- Job: the foot of a standing toy astronaut, in another colour than the leg, without paint. One design serves left and right.
- Datum: floor level, under the leg's axis; y runs backward from the seam of the leg's two half shells.
- Leg: an arched opening runs through it from front to back, 28 mm wide at the floor, 9.8 mm high, sides leaning in 6°, top corners of 9 mm radius.
- Inside the leg, a 5.4 mm boss runs along y at 18.1 mm height. The shells leave 2.6 mm between their faces there, centred on y = 0.
- The other foot's axis is 39 mm away.
- Toy: 310 g empty, centre of gravity about 14 mm behind the leg's axis and 85 mm up. It must stand on a 10° slope facing any way, and survive falls of 850 mm.
- 200,000 a year.

The slope sets the length. A heel at y = 32 mm tips at atan((32 - 14) / 85) = 12°; one at 24 mm, as far as the toe reaches forward, would tip at 7°. The foot is 27.6 mm wide and 9.6 mm high, with sides leaning 6°, so it follows the leg's arch with 0.2 mm of gap.

I mould it in coloured ABS as a hollow loaf, open at the sole, with 1.5 mm walls and three 1 mm ribs across. The open sole lets the core out in a straight pull.

A flat tab, 9.2 mm wide and 2.2 mm thick, stands up from the top. Its 5.6 mm hole lies on the boss, and the shells trap it there, where its draft leaves it 2.0 mm thick, with 0.3 mm on each face, so the foot needs no screw of its own. The hole takes one slide. Tab and loaf are symmetrical left to right, so one mould serves both feet.

The model, in FreeCAD:

```python
"""Boot."""

import math

import FreeCAD as App
import Part
from FreeCAD import Vector

LEAST_DRAFT = 0.6  # degrees: on ribs, bosses and bores
BOOT_W = 27.6
BOOT_H = 9.6
BOOT_R = 8.8
TOE_R = 11.5
TOE = 24
HEEL = 32
BOOT_TAPER = 6
SOLE_RIBS = (-10, 0, 12)
TRIM_WALL = 1.5
EYE_W = 9.2
EYE_T = 2.2
EYE_REACH = 8.5
BOSS_D = 5.4


def plate(x0, x1, y0, y1, z, radius=0):
    """A flat rectangular outline at height z, with rounded corners."""
    if not radius:
        return Part.makePolygon([Vector(x0, y0, z), Vector(x1, y0, z), Vector(x1, y1, z), Vector(x0, y1, z), Vector(x0, y0, z)])
    corners = [
        (x1 - radius, y0 + radius, 270),
        (x1 - radius, y1 - radius, 0),
        (x0 + radius, y1 - radius, 90),
        (x0 + radius, y0 + radius, 180),
    ]
    arcs = [Part.makeCircle(radius, Vector(x, y, z), Vector(0, 0, 1), a, a + 90) for x, y, a in corners]
    edges = []
    for arc, following in zip(arcs, arcs[1:] + arcs[:1]):
        edges += [arc, Part.makeLine(arc.Vertexes[-1].Point, following.Vertexes[0].Point)]
    return Part.Wire(edges)


def drafted(x0, x1, y0, y1, z0, z1, angle, radius=0):
    """The outline drawn from z0, where it has its size, to z1. A positive angle narrows it on the way."""
    inset = abs(z1 - z0) * math.tan(math.radians(angle))
    root = plate(x0, x1, y0, y1, z0, radius)
    end = plate(x0 + inset, x1 - inset, y0 + inset, y1 - inset, z1, radius - inset if radius else 0)
    return Part.makeLoft([root, end], True, True)


def softened(solid, radius):
    """The solid with the rim of its top face rounded."""
    top = max(solid.Faces, key=lambda face: face.CenterOfMass.z)
    return solid.makeFillet(radius, top.OuterWire.Edges)


def eye_pin(root, way, length=10):
    return Part.makeCylinder(BOSS_D / 2 + 0.1, length, Vector(0, -EYE_T, root + way * EYE_REACH), Vector(0, 1, 0))


def eye(root, way):
    """A flat tab that stands from z = root, up or down, with a hole for a screw boss."""
    end = root + way * (EYE_REACH + EYE_W / 2)
    tab = drafted(-EYE_W / 2, EYE_W / 2, -EYE_T / 2, EYE_T / 2, root, end, LEAST_DRAFT)
    corners = [e for e in tab.Edges if abs(e.CenterOfMass.z - end) < 0.01 and abs(e.CenterOfMass.x) > 1]
    return tab.makeFillet(3, corners).cut(eye_pin(root, way))


def loaf(wall=0):
    sole = drafted(
        wall - BOOT_W / 2, BOOT_W / 2 - wall, wall - TOE, HEEL - wall, 0, BOOT_H - wall, BOOT_TAPER, TOE_R - wall
    )
    return softened(sole, BOOT_R - wall)


ribs = [drafted(-20, 20, y - 0.5, y + 0.5, 0, BOOT_H, -LEAST_DRAFT) for y in SOLE_RIBS]
boot = loaf().cut(loaf(TRIM_WALL).cut(ribs))
boot = boot.fuse(eye(BOOT_H, 1)).removeSplitter()

result = boot
Part.show(result)
```
